- Middle-stage wheel in the forearm-roll gearbox of a welding robot. It must give 66:17 from the pinion before it.
- Driving pinion: 17 teeth, module 1, 20° pressure angle, 10 mm wide, 41.5 mm from this wheel's axis.
- Shaft: 17.012 mm seat, 9 mm long, ending at the shoulder of the next pinion. The outer 1 mm must stay clear, as the shaft's end runs on a thrust washer.
- Drive key: 2 x 2 x 8 mm, standing 0.8 mm above the seat.
- Peak torque 10 N m, both ways, at up to 400 rpm. Runs in grease.
- 2,000 a year.

The ratio and the pinion fix 66 teeth of module 1, 68 mm over the tips. The free choices are width, body and fit.

Of the 9 mm seat, 1 mm must stay clear, so the wheel is 8 mm wide and lies wholly within the pinion's 10 mm. At 10 N m the tooth force is 10 / 0.033 = 303 N. With a form factor of 0.42 that is 303 / (8 × 0.42) = 90 MPa at the root, easy for case-hardened 16MnCr5. The hard case is there for wear under constant reversing.

At this width a plain disc is enough, with no hub or web to turn. It is hobbed, hardened, and ground in the bore to 17 mm, so the shaft holds it 0.012 mm tight and centres it. The keyway reaches 9.5 mm from the axis and clears the top of the key, which therefore drives on its flanks only.

The model, in CadQuery:

```python
"""J4 third wheel."""

import math
import cadquery as cq

BACKLASH = 0.025
CLUSTER_SEAT = 17
MODULE = 1
COUNT = 66
LENGTH = 8
KEY = 2  # width of a DIN 6885 keyway in the bore
KEY_DEPTH = 1
EDGE = 0.3

pitch_r = MODULE * COUNT / 2
tip = MODULE * (COUNT + 2)
keyway = CLUSTER_SEAT / 2 + KEY_DEPTH


def polar(r, angle):
    return r * math.cos(math.radians(angle)), r * math.sin(math.radians(angle))


def gap_angle(r, thinning=BACKLASH):
    """Half the angle of a tooth gap at radius r: 20 degree involute, radial under the base circle."""
    pressure = math.radians(20)
    roll = math.acos(min(1, pitch_r * math.cos(pressure) / r))
    return math.degrees((math.pi / 2 + thinning) / COUNT + math.tan(roll) - roll - math.tan(pressure) + pressure)


def toothed_outline():
    """The outline of the wheel's teeth, with a gap on +x."""
    root = pitch_r - 1.25 * MODULE
    foot = max(pitch_r * math.cos(math.radians(20)), root + 0.35 * MODULE)
    flank = [(r, gap_angle(r)) for r in (foot, pitch_r + 0.1 * MODULE, pitch_r + 1.05 * MODULE)]
    floor = math.degrees(0.19 * MODULE / root)
    blend = (root + 0.2 * (foot - root), 0.38 * floor + 0.62 * flank[0][1])
    side = [(root, floor), blend] + flank
    pitch = 360 / COUNT

    rim = cq.Workplane("XY")
    for k in range(COUNT):
        down = [polar(r, k * pitch - a) for r, a in reversed(side)]
        up = [polar(r, k * pitch + a) for r, a in side]
        rim = rim.lineTo(*down[0]) if k else rim.moveTo(*down[0])
        rim = (
            rim.threePointArc(down[1], down[2])
            .threePointArc(down[3], down[4])
            .lineTo(*up[0])
            .threePointArc(up[1], up[2])
            .threePointArc(up[3], up[4])
        )
    return rim.close()


blank = (
    cq.Workplane("XY")
    .circle(tip / 2)
    .circle(CLUSTER_SEAT / 2)
    .extrude(LENGTH)
    .edges("%CIRCLE")
    .chamfer(EDGE)
)
key_slot = cq.Workplane("XY").center(keyway / 2, 0).rect(keyway, KEY).extrude(LENGTH)

result = blank.cut(key_slot).intersect(toothed_outline().extrude(LENGTH))
```
